The rear panel of our pump controller has an opening for a later battery option, 16 mm wide and 20 mm high. Until then it must stay shut from outside, finger-proof, and open only with a tool.

All positions are from the centre of the opening, seen from behind. The panel is flat there. It has two 3.8 mm holes, 16.5 mm above and below centre, with captive M3 nuts behind them. To the left is a high-voltage socket with a round flange, 22 mm across, centred 24 mm out and 3 mm up. To the right, the mains inlet's bezel begins 14.25 mm out.

Pump plugs are pushed home with up to 60 N, and one that misses its socket can land on this part. Hands work close by whenever cables are changed. The room is dry, at 10 to 40 °C. We build 600 controllers a year, with one of these in each.

A flat plate is enough to shut a 16 x 20 mm opening. I cut it by laser from 1 mm DC01 steel, tumble it to take off the burrs that hands would meet, and zinc-plate it.

The thickness follows from a plug that misses. With 60 N in the middle of the 16 mm span, the moment is 60 x 16/4 = 240 N mm. On a strip as wide as the opening is high, 20 mm, that gives 72 MPa, and the steel yields at 140 MPa or more. At 0.5 mm it would be 288 MPa and the plate would bend.

It is 24 mm wide, so it overlaps the opening by 4 mm on each side. The screws have 0.4 mm of play in the plate and as much in the panel, which still leaves 3.2 mm of cover. The socket flange is 1 mm away, so there is little room for more.

The height of 42 mm takes in both screws, in 3.8 mm holes 33 mm apart. The corners are rounded to 2 mm.

The part in CadQuery (millimetres):

```python
"""Blanking plate."""

import cadquery as cq

T = 1
CLEAR_M3 = 3.8
BLANK_W, BLANK_H = 24, 42
SHIELD_SCREW_PITCH = 33

result = (
    cq.Workplane("XY")
    .box(BLANK_W, BLANK_H, T, centered=(True, True, False))
    .edges("|Z")
    .fillet(2)
    .faces(">Z")
    .workplane(origin=(0, 0, T))
    .pushPoints([(0, s * SHIELD_SCREW_PITCH / 2) for s in (-1, 1)])
    .hole(CLEAR_M3)
)
```
